- Fills the end of a busway channel and holds the joint's guard plates and cover.
- Datum: z = 0 on the channel's floor, x = 0 at the housing's end (positive outward), y = 0 at the middle.
- The channel is 119 wide inside and 26 deep. M6 screws enter through its 3.5 floor at x = -17.5, y = ±50, reaching 11 past the floor. The cover's M6 screws enter from the opposite side on the same axes.
- Two guard plates, 2.5 thick, bolt on at y = ±14, z = 12 with M6 x 16 screws and 1.5 washers. They need bare metal contact for earth.
- A 3 mm foam gasket behind the plates must be squeezed to 2. Its tail, 13 wide, runs up the middle to z = 26.
- In half of the blocks, a 6 mm dowel at y = 0, z = 11 stands 7 out.
- Tightening torque 8 N·m. 12,000 a year.

At 12,000 a year a ribbed shape with many bosses pays for a die, so it is cast in A380 and only the working faces are machined. The body is 35 x 117.5 x 24, with 1.5 of play in the channel.

- **Pads:** milled faces stand 2 past the housing's end. They seat the plates, make the earth contact and stop the gasket at 2.
- **Gasket bed:** a strip 14 wide between the pads, milled level with the housing's end. It runs up a lug to z = 26 behind the gasket's tail.
- **Side bosses:** 13 across and tapped M6 right through, so one hole serves both screws. The channel's takes 11 and leaves 13 for the cover's.
- **Ports:** M6 threads 19 long from the pad, of which the plate screws use 12.
- **Dowel hole:** 5.98 for a press fit, in its own boss.

After draft the outer walls of the side pockets are about 2 thick at the top and 3 at the pockets' floor. Pockets open to top and sole, with 2 to 4° of draft, so the main die halves form them; slides core the ports.

CAD program (CadQuery, mm):

```python
"""End block. Ribbed die casting; its pads are milled square and bright for the end plates, and the bed between them for the gasket.

x = 0 is the block's middle here, so the housing's end lies at x = 17.5.
"""

import math

import cadquery as cq

WIDTH = 125
HEIGHT = 188
MID = HEIGHT / 2
LIP_T = 3
WEB_H = 129
FLOOR_T = 3.5
SEAT = MID - WEB_H / 2  # the face on which the webs stand
TROUGH = SEAT - FLOOR_T  # from the lips' edge down to the channel's floor
CODE_HOLE = 5.98
CODE_MOUTH = 6.6
CODE_Z = 11
CODE_BOSS_W, CODE_BOSS_L = 11, 7
BLOCK_PLAY = 1.5  # between the lips
BLOCK_L, BLOCK_W, BLOCK_H = 35, WIDTH - 2 * LIP_T - BLOCK_PLAY, 24
BLOCK_WALL, BLOCK_R, POCKET_R, FLOOR_R = 2.5, 1.5, 2, 0.8
DRAFT_OUT, DRAFT_IN, DRAFT_TRAY = 1, 2, 4
PAD_T = 2  # the end plates' seats stand past the housing's end, and stop the gasket's squeeze
PAD_W, PAD_H = 56, 20  # over the pair
PAD_X = BLOCK_L / 2 + PAD_T
BED_W, BED_LUG_W = 14, 20  # the gasket's bed between the pads; it runs up a lug to the plates' edge
PAD_STOCK = 0.7  # milled off the pads; the die leaves as much on the bed
BOSS_Y, BOSS_D = 50, 13  # tapped ISO M6 through: the joint cover's screws go in from outside
RIB_Y, RIB_T, TRAY_DEPTH = 19, 2, 6
POCKET_L, TRAY_W = BLOCK_L - 2 * BLOCK_WALL, 2 * RIB_Y - RIB_T
PORT_Y, PORT_Z, PORT_BORE = 14, BLOCK_H / 2, 7.5  # lengthwise screw ports under the tray
PORT_D, PORT_THREAD = 11, 19  # their bosses, and their thread from the pad
SCREW_D = 6
THREAD_MOUTH = 7.5


def block_hollow():
    """The room under the block's tray, round the two screw ports and the coding pin's boss."""
    roof = BLOCK_H - TRAY_DEPTH - BLOCK_WALL
    plan = (
        cq.Sketch()
        .rect(POCKET_L, TRAY_W)
        .push([((BLOCK_L - CODE_BOSS_L) / 2, 0)])
        .rect(CODE_BOSS_L, CODE_BOSS_W, mode="s")
        .reset()
        .vertices()
        .fillet(POCKET_R)
    )
    hollow = cq.Workplane("XY").placeSketch(plan).extrude(BLOCK_H, taper=DRAFT_IN)  # cored from the sole

    low = PORT_Z - PORT_D / 2
    slope = math.tan(math.radians(DRAFT_IN))
    y_low = PORT_Y - PORT_D / 2 - low * slope
    y_roof = PORT_Y - PORT_D / 2 - roof * slope
    arch = (
        cq.Workplane("YZ", origin=(-BLOCK_L / 2, 0, 0))
        .polyline(
            [
                (-BLOCK_W / 2, 0),
                (BLOCK_W / 2, 0),
                (BLOCK_W / 2, low),
                (y_low, low),
                (y_roof, roof),
                (-y_roof, roof),
                (-y_low, low),
                (-BLOCK_W / 2, low),
            ]
        )
        .close()
        .extrude(BLOCK_L)
        .edges(cq.selectors.BoxSelector((-1, -y_low - 1, low - 1), (1, y_low + 1, low + 1)))
        .fillet(PORT_D / 2)
        .edges("|X and >Z")
        .fillet(POCKET_R)
    )
    return (
        hollow.intersect(arch)
        .faces()
        .filter(lambda f: f.BoundingBox().zmin < FLOOR_R < f.Center().z)
        .edges()
        .filter(lambda e: e.BoundingBox().zmin > FLOOR_R)
        .fillet(FLOOR_R)
    )


def block_casting():
    """The end block without its holes; it stands on z = 0, with stock on its pads and lug.

    The die also forms the bed between the pads, with the same stock; here it is left solid, and bed_mill cuts it in full.
    """
    top = cq.Plane(origin=(0, 0, BLOCK_H), xDir=(1, 0, 0), normal=(0, 0, -1))
    body = cq.Sketch().rect(BLOCK_L, BLOCK_W).vertices().fillet(BLOCK_R)
    pads = (
        cq.Workplane("XY", origin=((PAD_X + PAD_STOCK) / 2, 0, 0))
        .rect(PAD_X + PAD_STOCK, PAD_W)
        .extrude(PAD_H, taper=DRAFT_OUT)
    )
    lug = (
        cq.Workplane("XY", origin=((POCKET_L + BLOCK_WALL + PAD_STOCK) / 2, 0, 0))
        .rect(BLOCK_WALL + PAD_STOCK, BED_LUG_W)
        .extrude(TROUGH, taper=DRAFT_OUT)
    )
    casting = (
        cq.Workplane("XY")
        .placeSketch(body)
        .extrude(BLOCK_H, taper=DRAFT_OUT)
        .union(pads)
        .edges(
            cq.selectors.BoxSelector(
                (BLOCK_L / 2 - 0.6, -PAD_W / 2 - 1, FLOOR_R),
                (BLOCK_L / 2 + 0.1, PAD_W / 2 + 1, PAD_H + 1),
            )
        )
        .fillet(FLOOR_R)
        .union(lug)
    )

    y_in, y_out = RIB_Y + RIB_T / 2, BLOCK_W / 2 - BLOCK_WALL
    pocket_plan = (
        cq.Sketch()
        .push([(0, (y_in + y_out) / 2)])
        .rect(POCKET_L, y_out - y_in)
        .reset()
        .push([(0, BOSS_Y)])
        .circle(BOSS_D / 2, mode="s")
        .reset()
        .vertices("<Y or >Y")
        .fillet(POCKET_R)
    )
    pocket = (
        cq.Workplane(top)
        .placeSketch(pocket_plan)
        .extrude(BLOCK_H - BLOCK_WALL, taper=DRAFT_IN)
        .faces("<Z")
        .edges()
        .fillet(FLOOR_R)
    )
    tray = (
        cq.Workplane(top)
        .placeSketch(cq.Sketch().rect(POCKET_L, TRAY_W).vertices().fillet(POCKET_R))
        .extrude(TRAY_DEPTH, taper=DRAFT_TRAY)
        .faces("<Z")
        .edges()
        .fillet(FLOOR_R)
    )
    return casting.cut(pocket).cut(pocket.mirror("XZ")).cut(tray).cut(block_hollow())


pad_mill = cq.Workplane("XY", origin=(PAD_X, 0, 0)).box(BLOCK_L, BLOCK_W, TROUGH, centered=(False, True, False))
bed_mill = cq.Workplane("XY", origin=(BLOCK_L / 2, 0, 0)).box(BLOCK_L, BED_W, TROUGH, centered=(False, True, False))
ports = (
    cq.Workplane("YZ", origin=(-BLOCK_L / 2, 0, 0))
    .pushPoints([(-PORT_Y, PORT_Z), (PORT_Y, PORT_Z)])
    .circle(PORT_BORE / 2)
    .extrude(BLOCK_L + PAD_T - PORT_THREAD, taper=DRAFT_IN)
)

block = (
    block_casting()
    .cut(pad_mill)
    .cut(bed_mill)
    .cut(ports)
    .copyWorkplane(cq.Workplane("YZ", origin=(PAD_X, 0, 0)))
    .pushPoints([(-PORT_Y, PORT_Z), (PORT_Y, PORT_Z)])
    .cskHole(SCREW_D, THREAD_MOUTH, 90)
    .copyWorkplane(cq.Workplane("YZ", origin=(BLOCK_L / 2, 0, 0)))
    .pushPoints([(0, CODE_Z)])
    .cskHole(CODE_HOLE, CODE_MOUTH, 90, depth=2 * CODE_BOSS_L)
    .copyWorkplane(cq.Workplane("XY", origin=(0, 0, BLOCK_H)))
    .pushPoints([(0, -BOSS_Y), (0, BOSS_Y)])
    .cskHole(SCREW_D, THREAD_MOUTH, 90)
)

result = block
```
